A scrubber's squeegee has two wiping edges with suction between them. This is the leading one. Water must get past it into the suction space, while it still limits the air drawn in from the front.

Heights count from the floor with the squeegee down; x from the middle.

- It bears on the front face of a curved bar, 850 radius, hollow towards the front, from height 11 up to a lip at 42. The lip ends at x ±406.5.
- A metal band clamps it from the front down to height 10, with M5 screws at x ±76 and ±228, height 25.
- The edge should lie over on the floor by about 3 mm.
- The suction opening behind it is Ø28.
- The trailing edge stands 42 mm behind this one in the middle and 31 mm at the ends. The bar's end walls stop at height 11, and nothing closes the ends below them.
- Grit, detergent, wet floors. Cleaners replace it by hand.
- 400 a year, plus spares.

It wears and is replaced by hand, so it should be cheap to cut and easy to fit. A flat strip of 3 mm natural rubber does that. It takes the bar's curve when the band is screwed on, and needs no mould.

The strip is 44.7 mm high. It reaches to just under the lip and 3 mm below floor level, so the edge bends over and wipes. About 13 mm hangs free under the band.

Six notches in the lower edge, 7 mm high and about 6 mm wide, let the water in. With the edge lying over, about 4 mm of that height stays open, or some 140 mm² in all, against the 616 mm² of the suction opening, so with a flap over each end of the squeegee, air enters fast and carries the water along. They sit at x ±50, ±160 and ±260, clear of the screws' positions.

The screw holes are 5.5 mm for M5.

The flaps are needed because open ends measure 31 mm between the edges by 11 mm under the bar's end walls, or some 680 mm² for the two. The notches then get only about a sixth of the air, and water stays behind. So the bar's designer is asked for a flap at each end, of the same 3 mm rubber, 50 mm wide, across the ends of both edges and from the lip down to 1 mm above the floor. Two M5 screws hold it, in tapped holes in the bar's end wall at x ±402, over a 6 mm packing: two layers of the rubber, which fill the space between the edges from the lip down to height 11.

This edge ends at x ±406.5, 1.5 mm short of the flap, so it can be changed with the flap in place. That leaves about 60 mm² open under the flaps and up to 30 mm² beside this edge's ends, or some 230 mm² with the notches, which then get about three fifths of the air.

The part in CadQuery (millimetres):

```python
"""Front blade, bent as it sits on the bar. Its notches let the water in.
It is drawn with the squeegee raised: z = 41 is the floor from which the brief's heights count. The front is toward -y."""

import math
import cadquery as cq

RUBBER = 3
RAISED = 38
BAR_Z = (52, 88)
BAR_LIP = 5
BLADE_TOP = BAR_Z[1] - BAR_LIP - 0.3
FRONT_SEAT, BLADE_X, BLADE_SCREW_Z = (282, 850), 406.5, 66
FRONT_SCREW_X = (-228, -76, 76, 228)
NOTCH_X = (-260, -160, -50, 50, 160, 260)


def bent(r0, r1, z0, z1, start, angle):
    """A bar bent about the z axis, from the start angle on."""
    return (
        cq.Workplane("XZ")
        .moveTo(r0, z0)
        .rect(r1 - r0, z1 - z0, centered=False)
        .revolve(angle, (0, 0), (0, 1))
        .rotate((0, 0, 0), (0, 0, 1), start)
    )


t = RUBBER
low = RAISED
high = BLADE_TOP

crown, radius = FRONT_SEAT
half = math.degrees(math.asin(BLADE_X / radius))

blade = bent(radius - t, radius, low, high, 90 - half, 2 * half)

for x in FRONT_SCREW_X:
    way = cq.Vector(x, math.sqrt(radius ** 2 - x * x), 0) / radius
    start = way * (radius - t - 1) + cq.Vector(0, 0, BLADE_SCREW_Z)
    blade = blade.cut(
        cq.Workplane(cq.Plane(origin=start, normal=way)).circle(5.5 / 2).extrude(t + 2)
    )

for x in NOTCH_X:
    angle = math.degrees(math.acos(x / radius))
    blade = blade.cut(bent(radius - 9, radius + 9, low, low + 7, angle - 0.2, 0.4))

result = blade.translate((0, crown - radius, 0))
```
